The fixed body of a two-axis piezo stage; 50 a year. Positions run from the platform's axis, heights from the base, sides seen from outside.
- Base: four M4 screws, 90 mm square, centred 2.5 mm left and rearward.
- Platform, 70 mm square: leaves clamp 35.7 mm left and right, M2 at ±19.5 mm, 7.45 and 17.05 mm high; its clamp bars, 7 x 15 mm, move in the front and rear walls at ±19.5 mm.
- Left and rear: drives 62 x 17 mm, in to 38.4 mm; face 80 x 16.8 mm; ears 77 mm long seat at 43.7 mm, M2.5 at ±33.6 mm; central 3 mm strut; 3 mm stop pin 5.2 mm left.
- Right and front: 14 mm probe, seat at 38.2 mm, two M2 9 mm either side of its axis, turned 35° clockwise from level; 3 mm stop pin 11.5 mm left; cover 80.6 x 17.2 mm, four M2.5 at 74 x 11 mm.
- Yaw guide: M2 from below, x 42.2, y 41, 33, -14.5 and -25.1 mm.
- Connector flange 23.7 x 7.6 mm at (15.8, -42.5), 21.8 mm high; 2-56 posts 18.16 mm apart.
- Payload 20 N, thrust 180 N.

Guides, drives and probes all take their position from this body, so it is one piece of 7075-T6, milled from six sides. No joint in the body can then shift between a drive and its sensor.

It is 100 mm square and 24.5 mm high. The offset opening leaves rails 16.8 mm wide at the left and rear, deep enough for the drives, and 11.8 mm at the right and front.

A 2.5 mm wall stays between each side pocket and the opening. It carries the stop pins, the probe screws and the leaves' screws. The opening's four tall corners, where the leaves fold, are R1.7, for a cutter about 3 mm across. Beside the leaves' free legs the walls step back 0.5 mm, so the legs can bend; 2 mm of wall is left there.

The underside is relieved by 0.3 mm over two bands 53 mm wide, which cross at the platform's axis. The frame therefore stands on four feet, where the M4 screws pull, and a base slightly domed from left to right or from front to rear can't rock it. A relief from front to rear alone would leave both sides touching along their full length, and a base domed that way could still rock the frame.

CAD program (build123d, mm):

```python
"""Frame. The origin is the middle of its base; the platform's axis stands at CENTRE."""

import math
from build123d import *

M2 = (2, 0.4, 1.6, 2.4)
M2_5 = (2.5, 0.45, 2.05, 2.9)
UNC_2_56 = (2.18, 0.454, 1.75, 2.35)
SINK_M2 = 4.5  # ISO 10642 head
MOUTH = 0.3  # lead-in at tapped and reamed holes
SIDE = 100
FRAME_H = 24.5
MID = FRAME_H / 2  # height of the drives' force
CORNER_CHAMFER = 3
EDGE = 0.4
BOLT_SQUARE = 90  # four M4 socket screws, ISO 4762
BOLT_D, BOLT_BORE_D, BOLT_BORE_DEPTH = 4.5, 7.5, 4.2
OFFSET = 2.5  # the platform lies this far to the right and to the front
CENTRE = (OFFSET, -OFFSET)
DRIVE_FACE, SENSOR_FACE = SIDE / 2 + OFFSET, SIDE / 2 - OFFSET  # from the platform's centre
RELIEF_W, RELIEF_DEPTH = 53, 0.3  # two crossed bands in the underside, which leave four feet at the screws
RECESS, RECESS_R, RECESS_Z = 84, 5, 23.9
WELL, WELL_R, WELL_Z = 77, 1.7, 23.5
BAY_L, BAY_W = 6, 7  # round each lid hole
LID_HOLES = [(-38.5, 10.5), (38.5, 10.5), (-10.5, 38.5), (-10.5, -38.5)]
LID_HOLE_DEPTH = 5.5
START_HOLES = [(-37.5, 34.5), (-37.5, -33.5), (-33.5, 38), (34.5, 38), (-37, -40), (37.5, -40), (40.5, -37), (40.5, 23.5), (-36, -2.5), (37.5, -2.5), (4, -36), (3, 37.5)]
START_D, START_MOUTH, START_Z = 1.2, 2, 21.8
NOTCH_Y, NOTCH_L, NOTCH_W, NOTCH_DEPTH = 30.5, 13.5, 1.7, 2.5  # in the top edge of the right face
POCKET_FLOOR, POCKET_R = 38.2, 1.7  # all four side pockets, from the platform's centre
CHANNEL_AT, CHANNEL_W, CHANNEL_DEPTH = 40.5, 3, 2.5  # wire channels in the underside
DRIVE_CHANNEL_R, SENSOR_CHANNEL_R = 5, 8
RISER_W, RISER_H = 4, 5  # slots from the channels up into the pockets, wide enough for the plugs
DRIVE_RISERS = [(-29.5, -CHANNEL_AT, 0, 12), (-CHANNEL_AT, -6, 90, 12), (-6, CHANNEL_AT, 0, 12)]  # x, y, angle, length
SENSOR_RISERS = [(28.5, -CHANNEL_AT, 0, 9), (CHANNEL_AT, -31.8, 90, 6)]
LIP_Z = 22
WINDOW_AT, WINDOW_L, WINDOW_R = 19.5, 7.5, 0.8
WINDOW_IN, WINDOW_OUT = 34.3, 36.5  # each window spans the slit, from the platform's edge into the frame's
LEAF_T = 0.3
LEAF_AT = 35.4  # inner face
LEAF_ROOM, CORNER_R, CORNER_L = 0.5, 1.7, 6
OPENING = LEAF_AT + LEAF_T
WALL_R = 2.6  # inside corners of the tall walls
BAR_W = 7
BAR_H = 15
BAR_SCREW = 4.8  # above and below mid-height
BAR_ROOM = 0.4
LEAF_SINK = 0.1
GUIDE_Z = 3.4
GUIDE_ROOM = 0.4
TIE_X, TIE_Y, TIE_W, TIE_CHAMFER = 30.2, 29.2, 5, 2.2
FRAME_LINKS = [(TIE_Y, 45, (TIE_W - TIE_CHAMFER) / math.sqrt(2), 12), (-TIE_Y, 45, 4, 12)]
PAD_W = 5.8
PAD_HOLE_DEPTH = 5
FRAME_PAD_X, FRAME_PAD_Y = 42.2, [(33, 41), (-25.1, -14.5)]  # their recesses stay inboard of the right cover's seat
INSERT_L, INSERT_H, INSERT_R, INSERT_GAP = 80, 16.8, 2.7, 0.3
SKIN_T = 1.5
END_SCREW = 33.6
END_HOLE_DEPTH = 5.2
STRIP_L = 77
SKIN_ROOM = 0.3
YOKE_END = 31
YOKE_ROOM = 0.3
EAR_BACK = 8.8
CAVITY_DEPTH = DRIVE_FACE - POCKET_FLOOR
STRUT_PASS_D = 4
DRIVE_STOP, SENSOR_STOP = (-5.2, 0), (-11.5, 0)  # one pin in each side, so two opposite ones end each axis's travel
STOP_D = 3
COVER_L, COVER_H, COVER_R, COVER_T, COVER_GAP = 80.6, 17.2, 3.3, 1.5, 0.2
COVER_SCREWS, COVER_HOLE_DEPTH = (74, 11), 6.5
WIRING_END, WIRING_TOP, WIRING_R = 33.5, 8.2, 2.7
LOW_FROM, LOW_TOP = 5.2, 6.7  # the front pocket is lower under the jack posts' threads
RIGHT_END, BOSS_FROM, BOSS_TO, BOSS_TOP, BOSS_GAP_W = 26, -27.5, -12.5, -2.8, 5.6  # the right one leaves metal for the yaw guide's screws
WIRING_DEPTH = SENSOR_FACE - POCKET_FLOOR
SENSOR_SCREW = 9
SENSOR_TURN = -35
NOSE_D, NOSE_ROOM = 14, 0.2
LEAD_R = 10.5
LEAD_ANGLE = 210
LEAD_HOLE_D = 2.4
LEAD_SLOT_W = 1.5
LUG_X = 29.5
LUG_Y = 3.2
SOCKET_AT = (18.3, -45)
SOCKET_Z = 21.8  # underside of its flange
SOCKET_BODY = (14, 6.85, 3.2)
POST_SPAN = 18.16
POST_THREAD = 5.2
SOCKET_POCKET, SOCKET_SLOT = (25.6, 8), (14.6, 7.4)
MIN_Z = (Align.CENTER, Align.CENTER, Align.MIN)


def side(out, distance):
    """The upright plane that faces `out` at that distance from the platform's centre, its origin at mid-height."""
    return Plane(origin=(OFFSET + out[0] * distance, -OFFSET + out[1] * distance, MID), x_dir=(-out[1], out[0], 0), z_dir=(*out, 0))


def polar(r, degrees):
    return r * math.cos(math.radians(degrees)), r * math.sin(math.radians(degrees))


LEFT, REAR, FRONT, RIGHT = (-1, 0), (0, 1), (0, -1), (1, 0)
DRIVES = [side(LEFT, DRIVE_FACE), side(REAR, DRIVE_FACE)]
SENSORS = [side(RIGHT, SENSOR_FACE), side(FRONT, SENSOR_FACE)]
BAR_SCREWS = [(x, y) for x in (-WINDOW_AT, WINDOW_AT) for y in (-BAR_SCREW, BAR_SCREW)]
SENSOR_SCREWS = [polar(k * SENSOR_SCREW, SENSOR_TURN) for k in (-1, 1)]
LEAD = polar(LEAD_R, LEAD_ANGLE)
FRAME_PADS = [(FRAME_PAD_X, y) for pair in FRAME_PAD_Y for y in pair]
POSTS = [(SOCKET_AT[0] + k * POST_SPAN / 2, SOCKET_AT[1]) for k in (-1, 1)]


def level(z):
    """The level plane at height z, its origin on the platform's centre."""
    return Plane(origin=(*CENTRE, z))


def from_below(z):
    """The same plane seen from below; y is mirrored."""
    return Plane(origin=(*CENTRE, z), x_dir=(1, 0, 0), z_dir=(0, 0, -1))


def mirrored(places):
    return [(x, -y) for x, y in places]


def run_out(depth):
    """How far beside a step of that depth the centre of a wall's corner radius lies."""
    return math.sqrt(WALL_R**2 - (WALL_R - depth) ** 2)


def drill_shape(d, depth, mouth=0, point=True):
    """The room that a drill leaves below z = 0, with a 90 degree mouth of that diameter."""
    rim = [(mouth / 2, 0), (d / 2, (d - mouth) / 2)] if mouth else [(d / 2, 0)]
    with BuildPart() as hole:
        with BuildSketch(Plane.XZ):
            Polygon((0, 0), *rim, (d / 2, -depth), (0, -depth - point * d / 2 * math.tan(math.radians(31))), align=None)
        revolve(axis=Axis.Z)
    return hole.part


def drill(plane, places, *sizes, **how):
    """Drills the piece that is being built, into the plane at those places."""
    add([plane * Pos(*place) * drill_shape(*sizes, **how) for place in places], mode=Mode.SUBTRACT)


def sink(plane, sketch, depth):
    """Cuts the sketch that deep into the piece that is being built."""
    extrude(plane * sketch, amount=depth, dir=-plane.z_dir, mode=Mode.SUBTRACT)


def lead_in(plane, length, width, radius):
    """Chamfers the mouth of a pocket of those sizes."""
    extrude(plane * rounded(length + 2 * MOUTH, width + 2 * MOUTH, radius + MOUTH), amount=-MOUTH, taper=45, mode=Mode.SUBTRACT)


def tapped(thread):
    return thread[0] + 2 * MOUTH


def rounded(length, width, radius, at=(0, 0)):
    with BuildSketch() as s:
        with Locations(at):
            RectangleRounded(length, width, radius)
    return s.sketch


def box_outline(x0, x1, y0, y1, radius):
    return rounded(x1 - x0, y1 - y0, radius, ((x0 + x1) / 2, (y0 + y1) / 2))


def slot(start, end, width):
    """Between the centres of its round ends."""
    with BuildSketch() as s:
        SlotCenterPoint(((start[0] + end[0]) / 2, (start[1] + end[1]) / 2), end, width)
    return s.sketch


def frame_outline():
    with BuildSketch() as s:
        Rectangle(SIDE, SIDE)
        chamfer(s.vertices(), CORNER_CHAMFER)
    return s.sketch


def opening_outline():
    """The opening for the platform, widened along the leaves; they are clamped to its left and right walls."""
    far = OPENING + LEAF_ROOM
    x0 = WINDOW_AT - BAR_W / 2 - WALL_R
    y0 = WINDOW_AT + BAR_W / 2 + run_out(LEAF_ROOM) - WALL_R
    with BuildSketch() as s:
        RectangleRounded(2 * OPENING, 2 * OPENING, WALL_R)
        with GridLocations(far + x0, far + y0, 2, 2):
            RectangleRounded(far - x0, far - y0, WALL_R)
    return s.sketch


def corner_outlines():
    """Room for the leaves' folds."""
    across = 2 * (OPENING + LEAF_ROOM) - CORNER_L
    with BuildSketch() as s:
        with GridLocations(across, across, 2, 2):
            RectangleRounded(CORNER_L, CORNER_L, CORNER_R)
    return s.sketch


def bar_windows():
    """Through the front and rear pockets: the clamp bars go in here, and move with the platform."""
    with BuildSketch() as s:
        with GridLocations(2 * WINDOW_AT, 0, 2, 1):
            RectangleRounded(BAR_W + 2 * BAR_ROOM, BAR_H + 2 * BAR_ROOM, POCKET_R)
    return s.sketch


def window_outlines():
    across, width = WINDOW_IN + WINDOW_OUT, WINDOW_OUT - WINDOW_IN
    with BuildSketch() as s:
        with GridLocations(2 * WINDOW_AT, across, 2, 2):
            RectangleRounded(WINDOW_L, width, WINDOW_R)
        with GridLocations(across, 2 * WINDOW_AT, 2, 2):
            RectangleRounded(width, WINDOW_L, WINDOW_R)
    return s.sketch


def well_outline():
    with BuildSketch() as s:
        RectangleRounded(WELL, WELL, WELL_R)
        for x, y in LID_HOLES:
            with Locations((x, y)):
                RectangleRounded(BAY_L, BAY_W, WELL_R, rotation=90 * (abs(y) > abs(x)))
    return s.sketch


def channel_path(risers, radius):
    """The middle line of a wire channel, from its first riser round the corners to its last."""
    corners = [(a[0], b[1]) if a[2] else (b[0], a[1]) for a, b in zip(risers, risers[1:])]
    with BuildLine() as path:
        FilletPolyline(risers[0][:2], *corners, risers[-1][:2], radius=radius)
    return path.wire()


def riser_outlines():
    with BuildSketch() as s:
        for x, y, angle, length in DRIVE_RISERS + SENSOR_RISERS:
            with Locations((x, y)):
                SlotOverall(length, RISER_W, rotation=angle)
    return s.sketch


def on_link(link, distance):
    """The place that far along one of the yaw guide's links from the tie's middle line; x runs along the link."""
    y, angle = link[:2]
    return Pos(TIE_X, y) * Rot(0, 0, angle) * Pos(distance, 0)


def guide_recesses():
    """Room in the frame's underside for the yaw guide's outer pads and links."""
    width = PAD_W + 2 * GUIDE_ROOM
    with BuildSketch() as s:
        for link, ends in zip(FRAME_LINKS, FRAME_PAD_Y):
            add(slot(*[(FRAME_PAD_X, y) for y in ends], width))
            add(on_link(link, 0) * slot((0, 0), (link[2] + link[3], 0), width))
    return s.sketch


def right_pocket():
    """The leads pass over a boss, and drop behind it; a gap in the boss lets a leaf's screw in."""
    top, low, gap = WIRING_TOP, -BAR_SCREW, BOSS_GAP_W / 2
    with BuildSketch() as s:
        add(box_outline(-WIRING_END, RIGHT_END, BOSS_TOP, top, WIRING_R))
        add(box_outline(BOSS_TO, RIGHT_END, -top, top, WIRING_R))
        add(box_outline(-WIRING_END, BOSS_FROM, -top, top, WIRING_R))
        add(box_outline(-WINDOW_AT - gap, gap - WINDOW_AT, low - gap, top, WIRING_R))
    return s.sketch


def front_pocket():
    with BuildSketch() as s:
        add(box_outline(-WIRING_END, WIRING_END, -WIRING_TOP, LOW_TOP, WIRING_R))
        add(box_outline(-WIRING_END, LOW_FROM, -WIRING_TOP, WIRING_TOP, WIRING_R))
    return s.sketch


CHANNELS = [(DRIVE_RISERS, DRIVE_CHANNEL_R), (SENSOR_RISERS, SENSOR_CHANNEL_R)]
CAVITY = (2 * (YOKE_END + YOKE_ROOM), INSERT_H + 2 * INSERT_GAP, POCKET_R)
INSERT_SEAT = (INSERT_L + 2 * INSERT_GAP, INSERT_H + 2 * INSERT_GAP, INSERT_R + INSERT_GAP)
STRIP_SEAT = (STRIP_L + INSERT_GAP, *INSERT_SEAT[1:])
COVER_SEAT = (COVER_L + 2 * COVER_GAP, COVER_H + 2 * COVER_GAP, COVER_R + COVER_GAP)
COVER_HOLES = [(i * COVER_SCREWS[0] / 2, j * COVER_SCREWS[1] / 2) for i in (-1, 1) for j in (-1, 1)]
BOLTS = [(i * BOLT_SQUARE / 2, j * BOLT_SQUARE / 2) for i in (-1, 1) for j in (-1, 1)]
END_SCREWS = [(-END_SCREW, 0), (END_SCREW, 0)]
WELL_STARTS = [at for at in START_HOLES if max(map(abs, at)) < WELL / 2]
RECESS_STARTS = [at for at in START_HOLES if at not in WELL_STARTS]
WELL_MOUTH = START_MOUTH + 2 * (RECESS_Z - WELL_Z)  # the same chamfer, a step lower
NOTCH = (4 * NOTCH_W, NOTCH_L, NOTCH_W, (SIDE / 2 + NOTCH_W, NOTCH_Y))
FLOOR_T = POCKET_FLOOR - OPENING

top = Plane.XY.offset(FRAME_H)
with BuildPart() as frame:
    extrude(frame_outline(), amount=FRAME_H)
    chamfer(frame.edges().group_by(Axis.Z)[-1] + frame.edges().group_by(Axis.Z)[0], EDGE)
    drill(top, BOLTS, BOLT_BORE_D, BOLT_BORE_DEPTH, BOLT_BORE_D + 2 * MOUTH, point=False)
    drill(top, BOLTS, BOLT_D, FRAME_H)
    # Top: the recess, its second step, and the socket's seat
    sink(level(FRAME_H), rounded(RECESS, RECESS, RECESS_R), FRAME_H - RECESS_Z)
    sink(level(FRAME_H), well_outline(), FRAME_H - WELL_Z)
    drill(level(WELL_Z), LID_HOLES, M2[0], LID_HOLE_DEPTH, tapped(M2) + MOUTH)
    drill(level(RECESS_Z), RECESS_STARTS, START_D, RECESS_Z - START_Z, START_MOUTH)
    drill(level(RECESS_Z), WELL_STARTS, START_D, RECESS_Z - START_Z, WELL_MOUTH)
    sink(level(FRAME_H), window_outlines(), FRAME_H - LIP_Z)
    sink(top, rounded(*NOTCH), NOTCH_DEPTH)
    sink(top, rounded(*SOCKET_POCKET, POCKET_R, SOCKET_AT), FRAME_H - SOCKET_Z)
    sink(top, rounded(*SOCKET_SLOT, POCKET_R, SOCKET_AT), FRAME_H - SOCKET_Z + SOCKET_BODY[2])
    drill(Plane.XY.offset(SOCKET_Z), POSTS, UNC_2_56[0], POST_THREAD)
    # Opening and underside
    sink(level(FRAME_H), opening_outline(), FRAME_H)
    sink(level(FRAME_H), corner_outlines(), FRAME_H)
    with Locations(level(0)):
        Box(RELIEF_W, 2 * SIDE, RELIEF_DEPTH, align=MIN_Z, mode=Mode.SUBTRACT)
        Box(2 * SIDE, RELIEF_W, RELIEF_DEPTH, align=MIN_Z, mode=Mode.SUBTRACT)
    for channel in CHANNELS:
        sink(level(CHANNEL_DEPTH), Face(channel_path(*channel).offset_2d(CHANNEL_W / 2)), CHANNEL_DEPTH)
    sink(level(RISER_H), riser_outlines(), RISER_H)
    sink(level(GUIDE_Z), guide_recesses(), GUIDE_Z)
    drill(from_below(GUIDE_Z), mirrored(FRAME_PADS), M2[0], PAD_HOLE_DEPTH, tapped(M2))
    # Drive pockets
    for face in DRIVES:
        floor = face.offset(-CAVITY_DEPTH)
        sink(face, rounded(*INSERT_SEAT), SKIN_T + SKIN_ROOM)
        sink(face, rounded(*STRIP_SEAT), EAR_BACK)
        sink(face, rounded(*CAVITY), CAVITY_DEPTH)
        lead_in(face, *INSERT_SEAT)
        drill(face.offset(-EAR_BACK), END_SCREWS, M2_5[0], END_HOLE_DEPTH, tapped(M2_5))
        drill(floor, [(0, 0)], STRUT_PASS_D, FLOOR_T)
        drill(floor, [DRIVE_STOP], STOP_D, FLOOR_T, STOP_D + 2 * MOUTH)
    # Wiring pockets
    for face, pocket in zip(SENSORS, (right_pocket(), front_pocket())):
        floor = face.offset(-WIRING_DEPTH)
        sink(face, rounded(*COVER_SEAT), COVER_T)
        sink(face, pocket, WIRING_DEPTH)
        lead_in(face, *COVER_SEAT)
        drill(face.offset(-COVER_T), COVER_HOLES, M2_5[0], COVER_HOLE_DEPTH, tapped(M2_5))
        drill(floor, [(0, 0)], NOSE_D + NOSE_ROOM, FLOOR_T, NOSE_D + NOSE_ROOM + 2 * MOUTH, point=False)
        drill(floor, SENSOR_SCREWS, M2[0], FLOOR_T, tapped(M2))
        drill(floor, [SENSOR_STOP], STOP_D, FLOOR_T, STOP_D + 2 * MOUTH)
        drill(floor, [LEAD], LEAD_HOLE_D, FLOOR_T, LEAD_HOLE_D + 2 * MOUTH)
        sink(floor, slot((0, 0), LEAD, LEAD_SLOT_W), FLOOR_T)
    sink(DRIVES[1], bar_windows(), CAVITY_DEPTH + FLOOR_T)
    sink(SENSORS[1], bar_windows(), WIRING_DEPTH + FLOOR_T)
    drill(side(FRONT, POCKET_FLOOR), [(LUG_X, LUG_Y)], M2[0], FLOOR_T, tapped(M2))
    for out in (LEFT, RIGHT):
        drill(side(out, POCKET_FLOOR), BAR_SCREWS, M2[3], FLOOR_T, SINK_M2 + 2 * LEAF_SINK)

result = frame.part
```
